At the top of its travel, a robot's lift carriage must darken an optical sensor, so that the controller knows the arm's height. Please design the flag that does it; 400 a year.

It mounts on the carriage's upright end face. Take y sideways from the lift screw's axis. The face has two M3 threads at y = 7 and 14 mm, 4.5 mm above its lower edge, and ends at y = 17.5 mm.

The sensor's slot is 3 mm wide, and its middle plane lies 0.75 mm out from the carriage's face. The slot opens at y = 18.5 mm and is closed at 27.5 mm. With the carriage against its upper rubber stop, the sensor's middle is 1.5 mm above the line of the threads. It should be dark before that.

The mast's face is 6 mm from the carriage's. On it, at y = 12 mm, two M3 button heads stand 1.65 mm out, and the flag's screw heads must pass them too.

A flat strip is enough, because the slot lies almost in line with the carriage's end face. It is laser-cut from 1.5 mm stainless steel 304 and tumbled. Screwed straight on the face, it runs in the middle of the 3 mm slot with 0.75 mm free on each side.

The strip is 23 mm long and ends at y = 25 mm. That puts 6.5 mm of it in the slot and keeps it 2.5 mm from the closed end.

Its 8 mm width sets when the sensor switches. The upper edge lies 4 mm above the screws and the sensor only 1.5 mm, so the sensor goes dark 2.5 mm before the carriage meets its stop, and stays dark up to there. The lower edge stays 0.5 mm inside the carriage's face.

Two 3.4 mm holes, 7 mm apart, keep the flag from turning. An M3 button head on it reaches 3.15 mm from the face. The heads on the mast take 1.65 mm of the 6 mm, so the two pass with 1.2 mm free.

CAD program (CadQuery, mm):

```python
"""Lift flag. x is the brief's y, y counts upward from the line of the screws, and the face at z = SHEET lies against the carriage."""

import cadquery as cq

FOOT_H = 3
CHASSIS_T = 6
SHEET = 1.5
FLOOR_SEAT_Z = FOOT_H + 4
FLOOR_SPACER = 6
FLOOR_Z = FLOOR_SEAT_Z + FLOOR_SPACER
CHASSIS_Z = FLOOR_Z + CHASSIS_T
PIVOT_H = 65
SHOULDER_H = 2
FLANGE_H = 7.5
PIVOT_Z = CHASSIS_Z + PIVOT_H
FLAG_Z = PIVOT_Z + SHOULDER_H + FLANGE_H
PULLEY_H = 19
TABLE_T = 12
TABLE_Z = FLAG_Z + SHEET + PULLEY_H
MAST_Z = TABLE_Z + TABLE_T
MAST = (140, 60, 8)
MAST_X = -68
WEB_X = MAST_X + MAST[2]
STROKE = 262
ARM_Z = MAST_Z + 9
TAIL_Z = 15
TAIL_H = 16
TOP_BUMPER = 4
TOP_Z = ARM_Z + TAIL_Z + TAIL_H + STROKE + TOP_BUMPER
LIFT_SENSOR = (WEB_X, 25, TOP_Z - 14)
FLAG_YS = (7, 14)
FLAG_W = 8
CLEAR = {2: 2.4, 2.5: 2.9, 3: 3.4, 4: 4.5}

flag = (
    cq.Workplane("XY", origin=(FLAG_YS[0] - 5, 0, 0))
    .box(LIFT_SENSOR[1] - FLAG_YS[0] + 5, FLAG_W, SHEET, centered=(False, True, False))
    .edges("|Z")
    .fillet(1)
    .faces(">Z")
    .workplane(origin=(0, 0, 0))
    .pushPoints([(y, 0) for y in FLAG_YS])
    .hole(CLEAR[3])
)

result = flag
```
